This piece joins a probe's square holder to a robot's tool face. The tool face follows ISO 9409-1-50-4-M6: four M6 threads, 12 mm deep, on a 50 mm circle at 45°, a centring recess 31.5 mm wide and 6 mm deep, and a 6 mm dowel hole on the same circle at 180°, 6 mm deep. The holder is a bar 25 mm wide and 94 mm long, lying across the centre along the line through the dowel hole, with two M5 threads 16 mm apart on that line. The holder stays attached when the probe is taken off the robot. Loads are small: a 5 N touch half a metre out. Cleanroom, wiped down; 6,000 a year.

The probe must come off as one unit, so the two sets of screws work from opposite sides. Two M5 screws enter from the robot's side and hold the bar. Four M6 screws enter from the bar's side and hold the disc to the robot.

I turn a disc 84 mm across and 16 mm thick from 6061. It supports the bar over most of its length. A 31.44 mm pilot, 4 mm high, centres it in the recess, and a pressed 6 mm dowel sets the angle.

The M5 heads lie in counterbores 9 mm deep from the pilot's face, so they don't stand out towards the robot. The M6 heads lie in 8 mm deep counterbores. Their 10 mm heads would pass a 25 mm bar with only 0.2 mm to spare. The M5 screws have 0.25 mm of play each way in their holes, so the bar must be centred and square before it is tightened. Nothing on the disc holds it so: skewed by that play, its flank moves 0.25 × 17.7 / 8 = 0.55 mm beside an M6 head and would block it by almost 0.4 mm. So I ask the holder's designer to narrow the bar to 24 mm; that leaves 0.68 mm beside the heads. Fully skewed, the bar would still leave only 0.13 mm, and a knurled head, up to 10.22 mm across, takes 0.11 mm of that, so a jig holds the bar while its M5 screws are tightened. Its four 10.9 mm pins stand in the M6 counterbores, two on each side of the bar, and keep the flanks 5.45 - 0.05 = 5.4 mm or more from the middle of each M6 screw. That leaves at least 0.29 mm beside a knurled head. The pins stand 24.46 mm apart across the bar, so one still 25 mm wide doesn't go between them.

The edges are chamfered by 1.5 mm, and the disc is anodised so that it wipes clean.

The part in CadQuery (millimetres):

```python
"""Probe adapter."""

import cadquery as cq

PLAY = 0.06  # on the diameter of a spigot or a bonded seat
DOWEL_FIT = 0.02  # a reamed hole under its dowel
LEAD = 0.5  # lead-in chamfer
CLEAR = {2.5: 2.9, 3: 3.4, 4: 4.5, 5: 5.5, 6: 6.6, 8: 8.5}
FACE_CIRCLE = 50
FACE_M = 6
FACE_RECESS = 31.5
FACE_PIN = 6
ADAPTER_D, ADAPTER_H, ADAPTER_PILOT = 84, 16, 4
HOLDER_SCREWS = 16
HOLDER_SINK = 5


def make_probe_adapter():
    adapter = (
        cq.Workplane("XY")
        .circle(ADAPTER_D / 2)
        .extrude(-ADAPTER_H)
        .edges("%CIRCLE")
        .chamfer(1.5)
        .faces(">Z")
        .workplane()
        .circle((FACE_RECESS - PLAY) / 2)
        .extrude(ADAPTER_PILOT)
        .faces(">Z")
        .edges()
        .chamfer(LEAD)
    )
    adapter = (
        adapter.faces("<Z")
        .workplane()
        .polarArray(FACE_CIRCLE / 2, 45, 360, 4)
        .cboreHole(CLEAR[FACE_M], 11, ADAPTER_H / 2)  # the jig's pins stand in these while the bar is screwed on
    )
    adapter = (
        adapter.faces(">Z")
        .workplane()
        .pushPoints([(HOLDER_SCREWS / 2, 0), (-HOLDER_SCREWS / 2, 0)])
        .cboreHole(CLEAR[5], 10, ADAPTER_PILOT + HOLDER_SINK)
    )
    dowel_hole = (
        cq.Workplane("XY")
        .center(-FACE_CIRCLE / 2, 0)
        .circle((FACE_PIN - DOWEL_FIT) / 2)
        .extrude(-(FACE_PIN + 1))
    )
    return adapter.cut(dowel_hole)


result = make_probe_adapter()
```
